- Two plastic ribs inside a serving robot's torso, one 150 mm above the other, hold its chest cover. This part joins a rib to the steel spine.
- Datum: the spine's axis; x forward.
- Spine: square steel tube, 30 mm across, corner radius 3 mm. Its front face is at x 15.
- Lower rib: lies on top of the part, with M5 screws from above at (31, 10) and (55, -10).
- Upper rib: the same, but its screws are at (31, -10) and (55, 10).
- Both ribs reach back to 0.2 mm from the spine, across its whole front face.
- The lower screws are driven from above with a straight driver after the upper part is in place.
- Nobody can hold a nut underneath.
- Load: 75 N downward at a screw, half of a 150 N pull on the torso.
- Free room ahead: to x 100.
- 600 a year, and one shape should serve both heights.

The two screw patterns are mirror images, so one flat plate serves both heights if the upper one is turned over. It needs two kinds of holes: 6.4 mm for pressed-in M5 nuts at (31, 10) and (55, -10), and 10 mm driver holes at the mirrored places. Turned over, the driver holes lie straight above the lower screws.

The part is cut by laser from 3 mm mild steel and welded to the spine. Its root is 24 mm wide, the flat of the tube between its corner radii, so the weld has a flat seat. It widens to 40 mm within 8 mm to surround the holes, and ends at x 67 with rounded corners.

The root is welded with 2 mm fillets above and below, since a weld underneath alone would be pried open by the load. The rib's back edge stands 0.2 mm from the spine, and if it were square, the upper fillet would hold the rib up by 1.8 mm. So the ribs' designer is asked for a 3 mm chamfer along the lower side of that edge on both ribs, which clears the fillet by 0.8 mm.

At the outer screw, 75 N act 40 mm from the spine. That is 3 N m on a root of 24 x 3 mm, or 83 MPa, well under the 235 MPa yield.

The part in OpenSCAD (millimetres):

```openscad
// Rib lug. About the spine's axis.

$fn = 96;

PLATE = 3;
CLINCH = 6.4;  // M5 self-clinching nut: hole
SPINE = 30;
SPINE_CORNER = 3;
RIB_LUG = [52, 40];
RIB_CORNER = 6;
RIB_HOLES = [[SPINE / 2 + 16, 10], [SPINE / 2 + 40, -10]];
RIB_ACCESS = 10;  // the upper lug is turned over, so a driver passes through it to the lower screws

root = SPINE / 2;
length = RIB_LUG[0];
width = RIB_LUG[1];

function rib_holes(way) = [for (p = RIB_HOLES) [p[0], way * p[1]]];

// Round holes, to be cut from a profile.
module holes(spots, d) {
    for (spot = spots)
        translate(spot)
            circle(d = d);
}

module outline() {
    hull() {
        polygon([
            [root, root - SPINE_CORNER],
            [root + 8, width / 2],
            [root + 8, -width / 2],
            [root, -(root - SPINE_CORNER)]
        ]);
        for (side = [-1, 1])
            translate([root + length - RIB_CORNER, side * (width / 2 - RIB_CORNER)])
                circle(r = RIB_CORNER);
    }
}

module lug() {
    linear_extrude(height = PLATE, center = true)
        difference() {
            outline();
            holes(RIB_HOLES, CLINCH);
            holes(rib_holes(-1), RIB_ACCESS);
        }
}

lug();
```
